The cables of a welding robot enter at one panel on the back of its base, where the installer plugs them in by hand. The base has a window 132 wide and 144 high, centred 94 mm above the foot's sole, with six M5 threads: 75 mm to each side, at the window's mid-height and 74 above and below. The panel must carry two rectangular connectors (cutout 35 × 60, flange 43 × 93, four M4 screws on 32 × 83), a 28 mm welding socket with a 36.4 mm collar and, inside, a nut 32.5 mm across flats, a 14 mm gas fitting and an M4 earth point. On its inner side go a 90 × 40 circuit board on M3 spacers at 82 × 32, and a cable clamp frame, 128 × 78, on two M6 posts set diagonally at 112 × 62. Everything inside must pass the window. Workshop air, 300 a year.

A plate with many cutouts suits the laser, which also cuts the tapping holes. It is S235, 4 mm thick: an M4 thread gets nearly six turns, so the connectors need no nuts behind the panel. It is tumbled and powder coated, with the nine M4 threads plugged and a 10 mm spot round the earth screw masked on the inner face, where the earth lug needs bare steel.

The plate is 166 mm square and laps the window on all sides. The two connectors stand side by side, 48 mm apart, which leaves 5 mm between their flanges. The welding socket and gas fitting take the strip to their right, and the earth screw sits above them. The board lies low, centred 46 mm above the foot's sole, below the connector flanges.

The clamp frame's posts stand at opposite corners, at 56 mm left and right. The frame then keeps 2 mm from the window's sides when the finished panel is put in. The welding socket's nut is tighter: a corner that points sideways comes within 0.25 mm of the window, which the play of the panel's screws can use up. So the fitter holds the nut with a flat to that side, which leaves 2.8 mm, and tightens it by turning the socket, which its round hole allows.

The part in CadQuery (millimetres):

```python
"""Connector plate."""

import cadquery as cq


def grid(du, dv, centre=(0, 0)):
    return [(centre[0] + a * du / 2, centre[1] + b * dv / 2) for a, b in ((-1, -1), (1, -1), (1, 1), (-1, 1))]


CLEAR = {3: 3.4, 4: 4.5, 5: 5.5, 6: 6.6, 8: 9.0, 10: 11.0, 16: 18.0}
PANEL_Z, PANEL_T = 94, 4
LEAD_FRAME_POSTS = [(-56, 60), (56, 122)]
PANEL_SCREWS = [(y, PANEL_Z + z) for y in (-75, 75) for z in (-74, 0, 74)]
HAN_AT, HAN_CUTOUT, HAN_SCREWS = [(-44, 120), (4, 120)], (35, 60), (32, 83)  # size 10 B housings: signals, power
WELD_SOCKET_AT, WELD_SOCKET_D, GAS_PORT_AT, GAS_PORT_D = (47, 96), 28, (55, 66), 14  # the welding socket's nut is held with a flat to the window's side
BOARD_Z = 46
BOARD_HOLES = grid(82, 32, (0, BOARD_Z))
EARTH_AT = (48, 157)
PANEL_TAPS = [*(p for at in HAN_AT for p in grid(*HAN_SCREWS, at)), EARTH_AT]

part = (
    cq.Workplane("XY")
    .center(0, PANEL_Z)
    .rect(166, 166)
    .extrude(PANEL_T)
    .edges("|Z")
    .fillet(8)
)

cutouts = (
    cq.Workplane("XY")
    .pushPoints(HAN_AT)
    .rect(*HAN_CUTOUT)
    .extrude(PANEL_T)
    .edges("|Z")
    .fillet(3)
)
part = part.cut(cutouts)

for d, points in (
    (CLEAR[5], PANEL_SCREWS),
    (WELD_SOCKET_D + 0.5, [WELD_SOCKET_AT]),
    (GAS_PORT_D + 0.5, [GAS_PORT_AT]),
    (CLEAR[3], BOARD_HOLES),
    (CLEAR[6], LEAD_FRAME_POSTS),
    (4, PANEL_TAPS),
):
    part = part.faces(">Z").workplane(origin=(0, 0, 0)).pushPoints(points).hole(d)

result = part
```
